Each of a mapping drone's eight arms is held at the hub's edge by a socket; we need 960 a year. Measured from the hub's centre along the arm's axis, the two hub plates have their inner faces 18 mm above and below that axis, with M3 clearance holes at radius 179, 14 mm to either side. At each arm the plates end at radius 188. The arm is a 30 mm drawn tube, up to 30.1, with a level cross hole for an M3 bolt at radius 179, and a separate clamp holds its inner end at radius 112. The rotor lifts with 31 N at radius 675. The arm must slide in from outside and be held without play. On every second arm a 3 mm parachute cord is hitched round the socket outside the hub. It bears about 40 N when the aircraft hangs still, and more as the canopy opens.

The socket has to tie the plates together and grip a round tube, so it is a square block that runs out into a slit sleeve. It is milled from 6061-T6, tumbled and anodised with the fits masked.

The block is 36 mm square, to fill the gap between the plates, and 18 mm long. Each plate gets two M3 threads, 7 mm deep, which end short of the bore. A 3.1 mm cross hole takes the bolt that fixes the arm's length and angle.

The bore is 30.2 mm, so the largest tube still enters, and 58 mm long. At its outer end the lift makes 31 x (0.675 - 0.228) = 13.9 N m. Two M2.5 screws in lugs under the sleeve close a 1.2 mm slit. The slit stops short of the block, which stays whole. The lugs hang from two 7 mm collars, and stand 16 mm apart, so that they keep the cord between them from sliding off. Three shallow grooves run round the sleeve there.

The part in CadQuery (millimetres):

```python
"""Arm socket. x runs outward along the arm's axis from the block's inner face, which lies 170 from the hub's centre; z is up."""

import math
import cadquery as cq

PITCH = {2: 0.4, 2.5: 0.45, 3: 0.5, 4: 0.7, 5: 0.8}  # ISO metric coarse
CLEAR = {2: 2.4, 2.5: 2.9, 3: 3.4, 4: 4.5}  # ISO 273 medium
CLOSE = {2.5: 2.6, 3: 3.1}  # holes in which a screw clocks a tube
LEAD_IN = 0.5  # chamfer at the mouth of the bore and on the lugs' lower corners
TUBE_PLAY = 0.2  # of a bore on drawn tube, which may be 0.1 over its size
TUBE_D = 30
TUBE_BORE = TUBE_D + TUBE_PLAY
HUB_GAP = 36
SLEEVE_D, COLLAR_D, COLLAR_W = 33, 34, 7
LUG_W, LUG_DROP, LUG_END, LUG_BLEND = 10, 21.5, 24.5, 4.5
SLIT_W, SAW_D, SAW_DROP, SAW_END = 1.2, 40, 34, 14  # the slit and the saw's centre where it stops
SOCKET_L = 18
SOCKET_SCREWS = 28
SOCKET_THREAD = 7
SOCKET_COLLARS, SOCKET_GROOVES, GROOVE_W, GROOVE_DEEP = (10, 33), (21, 24.5, 28), 1, 0.4


def tapped(d, depth):
    """A blind thread below z = 0, drilled two pitches deeper."""
    core = (d - PITCH[d]) / 2
    drilled = cq.Workplane("XY").circle(core).extrude(-(depth + 2 * PITCH[d]))
    return cq.Workplane("XY").circle(d / 2).extrude(-depth).union(drilled)


def pinch_sleeve(collars):
    """A slit sleeve along x from 0, with a collar and a pinch lug at each station; the bore follows."""
    # centre of the blend between lug and collar, and where it meets the collar
    blend_y = LUG_W / 2 + LUG_BLEND
    blend_z = -math.sqrt((COLLAR_D / 2 + LUG_BLEND) ** 2 - blend_y**2)
    k = COLLAR_D / (COLLAR_D + 2 * LUG_BLEND)
    root_y, root_z = k * blend_y, k * blend_z

    sleeve = cq.Workplane("YZ").circle(SLEEVE_D / 2).extrude(collars[-1])
    for x in collars:
        collar = (
            cq.Workplane("YZ", origin=(x, 0, 0))
            .moveTo(-LUG_W / 2 + LEAD_IN, -LUG_END)
            .lineTo(LUG_W / 2 - LEAD_IN, -LUG_END)
            .lineTo(LUG_W / 2, -LUG_END + LEAD_IN)
            .lineTo(LUG_W / 2, blend_z)
            .tangentArcPoint((root_y, root_z), relative=False)
            .threePointArc((0, COLLAR_D / 2), (-root_y, root_z))
            .tangentArcPoint((-LUG_W / 2, blend_z), relative=False)
            .lineTo(-LUG_W / 2, -LUG_END + LEAD_IN)
            .close()
            .extrude(COLLAR_W)
        )
        sleeve = sleeve.union(collar)

    slit = (
        cq.Workplane("XZ")
        .center(SAW_END + SAW_D / 2, -SAW_DROP)
        .slot2D(2 * SAW_D, SAW_D)
        .extrude(SLIT_W / 2, both=True)
    )
    screws = [(x + COLLAR_W / 2, -LUG_DROP) for x in collars]
    clearance = cq.Workplane("XZ").pushPoints(screws).circle(CLEAR[2.5] / 2).extrude(-LUG_W)
    thread = cq.Workplane("XZ").pushPoints(screws).circle(1.25).extrude(LUG_W)  # M2.5
    return sleeve.cut(slit).cut(clearance).cut(thread)


SOCKET_END = SOCKET_L + SOCKET_COLLARS[-1] + COLLAR_W

socket = (
    cq.Workplane("YZ")
    .rect(HUB_GAP, HUB_GAP)
    .extrude(SOCKET_L)
    .edges("|X")
    .fillet(1)
    .union(pinch_sleeve(SOCKET_COLLARS).translate((SOCKET_L, 0, 0)))
)

for x in SOCKET_GROOVES:
    groove = (
        cq.Workplane("YZ", origin=(SOCKET_L + x, 0, 0))
        .circle(COLLAR_D / 2)
        .circle(SLEEVE_D / 2 - GROOVE_DEEP)
        .extrude(GROOVE_W)
    )
    socket = socket.cut(groove)

bore = (
    cq.Workplane("XY")
    .polyline(
        [
            (0, 0),
            (SOCKET_END, 0),
            (SOCKET_END, TUBE_BORE / 2 + LEAD_IN),
            (SOCKET_END - LEAD_IN, TUBE_BORE / 2),
            (0, TUBE_BORE / 2),
        ]
    )
    .close()
    .revolve(360, (0, 0, 0), (1, 0, 0))
)
socket = socket.cut(bore)

cross_bolt = (
    cq.Workplane("XZ", origin=(SOCKET_L / 2, 0, 0))
    .circle(CLOSE[3] / 2)
    .extrude(HUB_GAP, both=True)
)
socket = socket.cut(cross_bolt)

for y in (-1, 1):
    screw = tapped(3, SOCKET_THREAD).translate((SOCKET_L / 2, y * SOCKET_SCREWS / 2, HUB_GAP / 2))
    socket = socket.cut(screw).cut(screw.mirror("XY"))

result = socket
```
